This piece joins a trolling reel to its rod. Its underside lies along a reel seat of 22 to 30 mm diameter, whose hoods take tips up to 16 mm wide and feet 70 to 80 mm long. Above it, four 8 mm spacers keep it 3 mm below a flat on the reel's frame; their M4 screws stand 25 mm apart along the rod and 38 mm across, centred on the foot. A rod clamp may be used too: two M6 bolts, 38 mm apart across the rod on the foot's centre line, have flatted heads that pass an 11 x 6.6 mm slot, long side along the rod, and lock by a quarter turn. The worst line pull is 310 N, 76 mm above the foot, or about 24 N m along the rod. It lives in salt spray, and 4,000 are needed a year.

The foot must sit on any seat from 11 to 15 mm radius, so I give it a hollow of 13 mm radius, between the two. I cut it from 2.5 mm 316 sheet, which stands salt without a coating, and press the hollow in. One thickness throughout and bend radii of 5 mm above and 7.5 mm below suit the press.

The arch rises 2.6 mm and stays 0.4 mm below the frame's flat. It also stiffens the ends that the hoods hold: where they join the plate the section is about 5 mm deep instead of 2.5.

Those ends taper from 20 to 14 mm and make the foot 74 mm long. The middle is 37 mm along the rod and 50 mm across, enough to surround the four 4.5 mm screw holes and the two clamp slots, which lie on the flat wings clear of the arch.

CAD program (OpenSCAD, mm):

```openscad
// Foot.

$fn = 96;

FOOT_T = 2.5;
FOOT_SIZE = [37, 50];
FOOT_L = 74;
TONGUE_W = [20, 14];
ARCH = 2.6;
SEAT_R = 13;  // hollow of the foot, for reel seats of 22 to 30
FOOT_SCREWS = [for (x = [-12.5, 12.5], y = [-19, 19]) [x, y]];
CLAMP_HOLES = [[0, -19], [0, 19]];
FOOT_HOLE = 4.5;
CLAMP_SLOT = [11, 6.6];  // a bolt's flatted head passes the slot, and locks by a quarter turn

eps = 0.01;

function arc_point(center, r, angle) = center + r * [cos(angle), sin(angle)];

// What lies under the foot's upper face (depth 0) or its lower one, in section.
module foot_surface(depth, width) {
    r = SEAT_R + FOOT_T - depth;
    bend = 5 + depth;
    center = ARCH - SEAT_R - FOOT_T;
    rise = bend - depth - center;
    // the bend meets the flat at x, and the arch at an angle a from its top
    x = sqrt(pow(r + bend, 2) - pow(rise, 2));
    a = asin(x / (r + bend));
    steps = 32;

    polygon(concat(
        [[-width / 2, -depth - 30], [-width / 2, -depth]],
        [for (i = [0:steps]) arc_point([-x, bend - depth], bend, 270 + a * i / steps)],
        [for (i = [1:steps - 1]) arc_point([0, center], r, 90 + a - 2 * a * i / steps)],
        [for (i = [0:steps]) arc_point([x, bend - depth], bend, 270 - a + a * i / steps)],
        [[width / 2, -depth], [width / 2, -depth - 30]]
    ));
}

// Both tongues in one piece; their flanks run on to the middle of the foot.
module tongues() {
    end = [FOOT_L / 2, TONGUE_W[1] / 2];
    root = [FOOT_SIZE[0] / 2, TONGUE_W[0] / 2];
    middle = root[1] + root[0] * (root[1] - end[1]) / (end[0] - root[0]);

    offset(r = 2) offset(delta = -2)
        polygon([
            end, [0, middle], [-end[0], end[1]],
            -end, [0, -middle], [end[0], -end[1]]
        ]);
}

module foot_outline() {
    offset(r = -2) offset(delta = 2) {
        tongues();
        offset(r = 4) square(FOOT_SIZE - [8, 8], center = true);
    }
}

module slot(length, width) {
    hull()
        for (side = [-1, 1])
            translate([side * (length - width) / 2, 0]) circle(d = width);
}

module foot() {
    intersection() {
        rotate([90, 0, 90])
            linear_extrude(FOOT_L + 2, center = true)
                difference() {
                    foot_surface(0, FOOT_SIZE[1] + 2);
                    foot_surface(FOOT_T, FOOT_SIZE[1] + 4);
                }
        linear_extrude(20, center = true) foot_outline();
    }
}

module screw_holes() {
    for (p = FOOT_SCREWS)
        translate([p[0], p[1], -FOOT_T - eps])
            cylinder(d = FOOT_HOLE, h = FOOT_T + 2 * eps);
}

module clamp_slots() {
    for (p = CLAMP_HOLES)
        translate([p[0], p[1], -FOOT_T - eps])
            linear_extrude(FOOT_T + 2 * eps) slot(CLAMP_SLOT[0], CLAMP_SLOT[1]);
}

difference() {
    foot();
    screw_holes();
    clamp_slots();
}
```
